At the waist of a figure-shaped robot, four 20 mm square steel tubes, centred on 64 by 56 mm, end under this piece and are joined to it for good. The upper body's plate, 166 by 112 mm with 50 mm corners, is fixed 9 mm above it and must be removable from above, with no access below. Both plates share one centre. The surrounding shell leaves an oval of 180 by 140 mm. Leads rise through the waist up to 21 mm behind that centre, and a 15 mm plug must pass 33 mm ahead of it. The upper body brings 41 N m, front to back. Build rate: 100 a year.

Nobody can hold a nut under this plate, so it carries the threads itself. That sets 6 mm steel: six full turns of M6. The four tapped holes stand on 120 by 72 mm, inside the upper plate's outline, and each screw sees 41 / 0.072 / 2 = 285 N.

The plate is laser-cut to 146 by 112 mm. Its 35 mm corners follow the oval shell, which square corners would hit.

For the leads there is a slot 36 mm wide and 80 long, set 8 mm forward of the centre. It reaches 48 mm ahead and 32 behind, so it clears both the plug and the rising leads. The tubes' inner faces are 44 mm apart, so 4 mm of plate remains on each side for the weld.

The part in build123d (millimetres):

```python
"""Column head."""

from build123d import *

WAIST_Y = 8
LOOM_SLOT = (80, 36)
THICK_PLATE_T = 6
COLUMN_HEAD_SIZE = (146, 112, 35)
WAIST_HOLES = (120, 72)


def corners(width, depth, x=0, y=0):
    return [(x + i * width / 2, y + j * depth / 2) for j in (-1, 1) for i in (-1, 1)]


def plate(outline, thickness, *holes):
    """A flat plate on z = 0. Each set of holes is a diameter and its places."""
    with BuildPart() as part:
        with BuildSketch():
            add(outline)
            for d, places in holes:
                with Locations(*places):
                    Circle(d / 2, mode=Mode.SUBTRACT)
        extrude(amount=thickness)
    return part.part


result = plate(RectangleRounded(*COLUMN_HEAD_SIZE) - Pos(0, -WAIST_Y) * SlotOverall(*LOOM_SLOT, rotation=90), THICK_PLATE_T, (6, corners(*WAIST_HOLES)))
```
